- Houses the board that reads a robot's six position sensors, on the side of a larger connection box.
- Board: 100 × 116 × 1.6 mm, four 3.2 mm holes at 90 × 94 mm, with a 22 mm port in its middle. Leads come up through the port and need 28 mm above the board.
- Mounting pad: flat, with a central opening of 46 mm and four M5 threads at 44 × 70 mm. A sealing grommet for cables of 21 and 6 mm fills the opening and continues into this box.
- A flat screwed lid with a gasket closes the front; fitters open it for service.
- The cable screens are earthed through the box.
- IP 64, up to 55 °C, no load beyond its own cables.
- Yearly need: 1,000.

An earthed, sealed box with bosses inside suits a casting. At 1,000 a year I choose A356 in a gravity die, with 1.5° draft and walls of 5 mm. Rim, back and board bosses are milled, and the port is bored.

The outside is 130 × 140 × 46 mm. The board stands 12 mm above the back, which leaves 32 mm over it for plugs and leads. Four corner posts carry the M5 lid threads and clear the board's corners by about 2 mm.

The floor is 6 mm thick, with a 46 mm port in line with the pad's opening and four 5.5 mm holes for screws put in from inside. These four holes lie outside the grommet: along a dry joint with the pad, dust and splash would creep past the screws, and the box would miss IP 64. So its back gets a closed bead of neutral-curing silicone sealant, about 3 mm wide, on a loop of 60 × 86 mm round the port and all four holes. The screws are tightened while the bead is wet, and so press bare metal on bare metal inside the loop, which carries the earth. The M3 board threads are 7.5 mm deep from the boss tops and end about 3 mm short of the back, so they open no leak path. The rim is milled flat for the gasket.

CAD program (CadQuery, mm):

```python
"""Resolver box."""

import math
import cadquery as cq

DRAFT = 1.5
PITCH = {3: 0.5, 4: 0.7, 5: 0.8, 6: 1, 8: 1.25, 10: 1.5, 12: 1.75, 16: 2, 20: 2.5}
TAP_DRILL = {3: 2.5, 4: 3.3, 5: 4.2, 6: 5, 8: 6.8, 10: 8.5, 12: 10.2, 16: 14, 20: 17.5}
CLEAR = {3: 3.4, 4: 4.5, 5: 5.5, 6: 6.6, 8: 9, 10: 11, 12: 13.5, 16: 17.5, 20: 22}
BOX_W, BOX_H, DEPTH, WALL, FLOOR = 130, 140, 46, 5, 6
BOARD_W = 100
BOARD_H = 116
BOARD_Z = 12


def corners(w, h):
    return [(i * w / 2, j * h / 2) for i, j in ((1, 1), (-1, 1), (-1, -1), (1, -1))]


LID_HOLES = corners(BOX_W - 15, BOX_H - 15)
RESOLVER_SCREWS, BOARD_HOLES = corners(44, 70), corners(BOARD_W - 10, BOARD_H - 22)
DATA_PORT_D = 46


def tapped(points, z, d, depth):
    """The room that tapped holes take out, with the drill's point below the thread."""
    r, drill_r = d / 2, TAP_DRILL[d] / 2
    drill_depth = depth + 2 * PITCH[d]
    tip = drill_depth + drill_r * math.tan(math.radians(20))
    hole = (
        cq.Workplane("XZ")
        .polyline([(0, -tip), (drill_r, -drill_depth), (drill_r, -depth), (r, -depth), (r, 0), (0, 0)])
        .close()
        .revolve(360, (0, 0, 0), (0, 1, 0))
        .val()
    )
    return (
        cq.Workplane("XY", origin=(0, 0, z))
        .pushPoints(points)
        .eachpoint(lambda loc: hole.moved(loc), useLocalCoordinates=True)
    )


# The casting narrows from the rim down to the back
rim = cq.Plane((0, 0, DEPTH + 2), (1, 0, 0), (0, 0, -1))
outline = cq.Sketch().rect(BOX_W, BOX_H).vertices().fillet(10)
shell = cq.Workplane(rim).placeSketch(outline).extrude(DEPTH + 4, taper=DRAFT)

# The room inside leaves a post for each lid screw, 26 square at the top and wider at the floor
room_depth = DEPTH + 2 - FLOOR
spread = room_depth * math.tan(math.radians(DRAFT))
post = (
    cq.Sketch()
    .push(corners(BOX_W, BOX_H))
    .rect(26 + 2 * spread, 26 + 2 * spread)
    .reset()
    .vertices()
    .fillet(5 + spread)
)
posts = cq.Workplane("XY", origin=(0, 0, FLOOR)).placeSketch(post).extrude(room_depth, taper=DRAFT)
room = (
    cq.Workplane(rim)
    .rect(BOX_W - 2 * WALL, BOX_H - 2 * WALL)
    .extrude(room_depth, taper=DRAFT)
    .cut(posts)
)

# Back and rim are faced off
box = shell.cut(room).intersect(
    cq.Workplane("XY").box(BOX_W + 20, BOX_H + 20, DEPTH, centered=(True, True, False))
)

# Board bosses
bosses = (
    cq.Workplane("XY", origin=(0, 0, FLOOR))
    .pushPoints(BOARD_HOLES)
    .circle(9 / 2)
    .extrude(BOARD_Z - FLOOR, taper=5)
)
box = box.union(bosses)

# Data port and screw holes
floor_holes = (
    cq.Workplane("XY")
    .circle(DATA_PORT_D / 2)
    .pushPoints(RESOLVER_SCREWS)  # a bead of sealant on the back, 60 x 86, runs round them and the port
    .circle(CLEAR[5] / 2)
    .extrude(FLOOR + 1)
)
box = box.cut(floor_holes)

# Lid screws and board screws
box = box.cut(tapped(LID_HOLES, DEPTH, 5, 12)).cut(tapped(BOARD_HOLES, BOARD_Z, 3, 7.5))

result = box
```
